We need the piece that joins a desk globe's dark round foot to the curved metal strip that carries its ball. It is in plain view and should read as warm metal.

Take the foot's flat top as zero. A ring 54.8 mm across and 1.5 mm high stands on it to centre your part. A plastic post about 24 mm across rises in the middle, and will be cut to bear under your top.

The strip is 20 mm wide. Its outer face has a radius of 173 mm and its lowest point is 28 mm up. An M6 carriage bolt passes down through strip, your part and post. Its 6 mm square neck ends about level with the strip's underside. The bolt pulls 1.7 kN.

The strip must not swivel on your part. A push on the ball brings a tipping moment of up to about 1 N m before the globe itself tips. Quantity: 30,000 a year, for dry rooms.

A hollow, visible part in this quantity suits drawing from sheet. I use 0.8 mm DC01, a drawing steel, then plate it with copper and lacquer it.

The foot is 58 mm across, so its inner edge drops over the centring ring and its rim takes the tipping moment on a wide circle. The top is 33 mm across, which leaves 6.5 mm showing on each side of the strip. The flank slopes all the way and bulges by 1.5 mm, so it leaves the punch freely.

The top is not flat but a saddle of 173 mm radius. It matches the strip, spreads the bolt's pull, and stops swivelling, because the curve fits in one direction only. The radius inside the top edge is 1.6 mm, two sheet thicknesses, so that the metal draws without tearing.

The bolt hole is 6.8 mm square, so a neck that comes out slightly long doesn't catch on the sheet.

The part in CadQuery (millimetres):

```python
"""Cone."""

import math

import cadquery as cq

ARC_R = 169
ARC_T = 4
ARC_OUT = ARC_R + ARC_T
SQUARE_HOLE = 6.8
CONE_D, CONE_TOP_D, CONE_H, CONE_BULGE = 58, 33, 28, 1.5
CONE_T, CONE_EDGE = 0.8, 1.6  # sheet, and the radius inside the top edge


def cone_form(inset):
    """The cone as a solid, inset from its outer face. The top is a saddle for the meridian, which keeps it from swivelling."""
    foot, top = cq.Vector(CONE_D / 2, 0), cq.Vector(CONE_TOP_D / 2, CONE_H)
    middle = (foot + top) * 0.5 + cq.Vector(CONE_BULGE, 0)
    flank = cq.Edge.makeThreePointArc(foot, middle, top)
    center, radius = flank.arcCenter(), flank.radius() - inset

    def flank_point(z):
        return center.x + math.sqrt(radius**2 - (z - center.y) ** 2), z

    height = CONE_H + 2
    saddle = (
        cq.Workplane("XZ", origin=(0, 0, CONE_H + ARC_OUT))
        .circle(ARC_OUT + inset)
        .extrude(CONE_D / 2, both=True)
    )
    return (
        cq.Workplane("XZ")
        .moveTo(0, 0)
        .lineTo(*flank_point(0))
        .threePointArc(flank_point(height / 2), flank_point(height))
        .lineTo(0, height)
        .close()
        .revolve(360, (0, 0), (0, 1))
        .cut(saddle)
        .faces(">Z")
        .edges()
        .fillet(CONE_EDGE + CONE_T - inset)
    )


cone = (
    cone_form(0)
    .cut(cone_form(CONE_T))
    .cut(cq.Workplane("XY").box(SQUARE_HOLE, SQUARE_HOLE, 3 * CONE_H))
)

result = cone
```
